When a wearer falls, telescopic struts prop them from the waist, and this part hangs one strut on the band. Take as datum the point where the strut's axis meets the part's top. The axis leans 22 degrees from upright, and the strut's tube is 38.4 mm across, with a 4.2 mm screw hole in each side, 18 mm down the axis from the datum. An upright 8 mm pin stands 62 mm away horizontally, on the side that the strut's tip leans away from, in a fork with a 32.2 mm gap whose middle is 10 mm below the datum. A 6 mm lock pin passes 21 mm from that pin, toward the strut, and an M4 stop screw enters from above at 11.5 mm. With the lock pin out, the strut swings 60 degrees about the upright pin, so that the wearer can sit. A plastic spring guide, tapped M5, hangs on the strut's axis inside the tube. The strut's tip is 1,077 mm down its axis and takes 1,000 N along it, 500 N straight up or 250 N sideways. Make 160 a year.

Sideways load twists this part hard: 250 N about 1 m below the pin is 250 N m. The arm is therefore a solid upright fin, 16 mm thick and 32 high where it fills the fork, with about 123 MPa of shear clear of its pin holes. Where it runs into the cup I estimate a peak of 430 MPa, close to the limit even for 7075-T6, so it has no lightening window. The 500 N straight up acts 465 mm out from the pin and bends the fin by up to 233 N m, about 85 MPa clear of the holes.

It is milled from a block. The eye stands 22 degrees off the cup's axis and is finished on an angle plate, with its end rounded about the pin so that it can swing.

The tube is bonded 34 mm deep in a 38.5 mm bore with a thin 2 mm wall. 1,000 N over that bond is about 0.25 MPa. The sideways load works it far harder: 250 N at 1,056 mm below the bond's middle is 264 N m, or about 7 MPa of shear along the tube's sides, against some 20 MPa for a good structural epoxy. Two thicker pads on the cup take M4 screws that key the tube. The 4 mm top has a countersunk hole for the spring guide's screw.

The model, in CadQuery:

```python
"""Strut head. The origin is the brief's datum, but z runs up the strut's leaning axis, not upright; x points to the side where the upright pin stands."""

import math
import cadquery as cq

BOND = 0.1
LEAD_IN = 0.5
CLEAR = {3: 3.4, 4: 4.5, 5: 5.5, 6: 6.6, 8: 9}
CSK = {3: 6.72, 4: 8.96, 5: 11.2, 6: 13.44, 8: 17.92}  # heads to ISO 10642
BAND_Z = 970
BAND_H = 50
HINGE_HOLE = 6.1
STRUT_LEAN = 22
STRUT_Z = 1005
SOCKET_NECK = 38.4
HEAD_H, HEAD_TOP, HEAD_WALL, HEAD_PAD, HEAD_SCREW_S = 38, 4, 2, 23.9, 18
STRUT_OUT = 62
FIN_T = 16
FIN_H = 32
SWIVEL_HOLE = 8.1
LOCK_R = 21
SWING_STOP_R = 11.5
FIN_NECK, FIN_FOOT = 30, 9


def polar(r, degrees):
    return r * math.cos(math.radians(degrees)), r * math.sin(math.radians(degrees))


def outline(points, depth):
    """A polygon on XZ, extruded both ways; a corner given as (x, z, radius) is rounded."""
    body = cq.Workplane("XZ").polyline([p[:2] for p in points]).close().extrude(depth, both=True)
    for p in points:
        if len(p) > 2:
            body = body.edges(cq.selectors.NearestToPointSelector((p[0], 0, p[1]))).fillet(p[2])
    return body


BAND_MID = BAND_Z + BAND_H / 2


def turned(x, y, degrees):
    c, s = polar(1, degrees)
    return x * c - y * s, x * s + y * c


HEAD_R = SOCKET_NECK / 2 + HEAD_WALL


def on_head(out, up):
    """Where a point of the fin lies on the head; it is given from the middle of the upright pin."""
    return turned(STRUT_OUT - out, up + BAND_MID - STRUT_Z, STRUT_LEAN)


r, high, reach = FIN_T / 2, FIN_H / 2, STRUT_OUT + FIN_H
fin = [(HEAD_R - 1, -HEAD_H), (*on_head(FIN_NECK, -high), r), on_head(-r, -high), on_head(-r, high), (*on_head(FIN_NECK, high), r), (FIN_FOOT, 0, 4.1)]

pin_x, pin_z = on_head(0, high)
in_x, in_z = polar(-1, STRUT_LEAN)
up_x, up_z = polar(1, STRUT_LEAN + 90)
top = cq.Plane(origin=(pin_x, 0, pin_z), xDir=(in_x, 0, in_z), normal=(up_x, 0, up_z))
bottom = cq.Plane(origin=(0, 0, -HEAD_H), xDir=(1, 0, 0), normal=(0, 0, -1))

fin_block = cq.Workplane("XY").box(reach, FIN_T, HEAD_H, centered=(False, True, False))
part = (
    cq.Workplane("XY")
    .circle(HEAD_R)
    .extrude(-HEAD_H)
    .union(cq.Workplane("XY").rect(9, 2 * HEAD_PAD).extrude(-HEAD_H))
    .union(fin_block.translate((0, 0, -HEAD_H)))
    .edges("|Z")
    .filter(lambda e: abs(math.hypot(e.Center().x, e.Center().y) - HEAD_R) < 1e-3 and abs(e.Center().y) > 1)
    .fillet(4.1)
    .union(fin_block)
    .intersect(outline([(-HEAD_PAD, 0), (-HEAD_PAD, -HEAD_H), *fin], HEAD_PAD))
)

# the eye is round about the upright pin
eye = (
    cq.Workplane(top)
    .moveTo(-FIN_T / 2, 0)
    .rect(FIN_T, 2 * FIN_T)
    .extrude(-FIN_H)
    .cut(cq.Workplane(top).circle(r).extrude(-FIN_H))
)
part = part.cut(eye)

part = (
    part.copyWorkplane(cq.Workplane(bottom))
    .pushPoints([(0, 0)])
    .cskHole(SOCKET_NECK + BOND, SOCKET_NECK + BOND + LEAD_IN, 90, HEAD_H - HEAD_TOP)
    .copyWorkplane(cq.Workplane("XY"))
    .pushPoints([(0, 0)])
    .cskHole(CLEAR[5], CSK[5], 90, HEAD_TOP)
    .copyWorkplane(cq.Workplane(top))
    .pushPoints([(0, 0)])
    .cskHole(SWIVEL_HOLE, SWIVEL_HOLE + 2 * LEAD_IN, 90, FIN_H)
    .copyWorkplane(cq.Workplane(top))
    .pushPoints([(LOCK_R, 0)])
    .cskHole(HINGE_HOLE, HINGE_HOLE + 2 * LEAD_IN, 90, FIN_H)
    .copyWorkplane(cq.Workplane(top))
    .pushPoints([(SWING_STOP_R, 0)])
    .hole(4, 9)
)
for side in (1, -1):
    pad = cq.Plane(origin=(0, side * HEAD_PAD, -HEAD_SCREW_S), xDir=(0, 0, 1), normal=(0, side, 0))
    part = part.copyWorkplane(cq.Workplane(pad)).pushPoints([(0, 0)]).hole(4, 6)

result = part
```
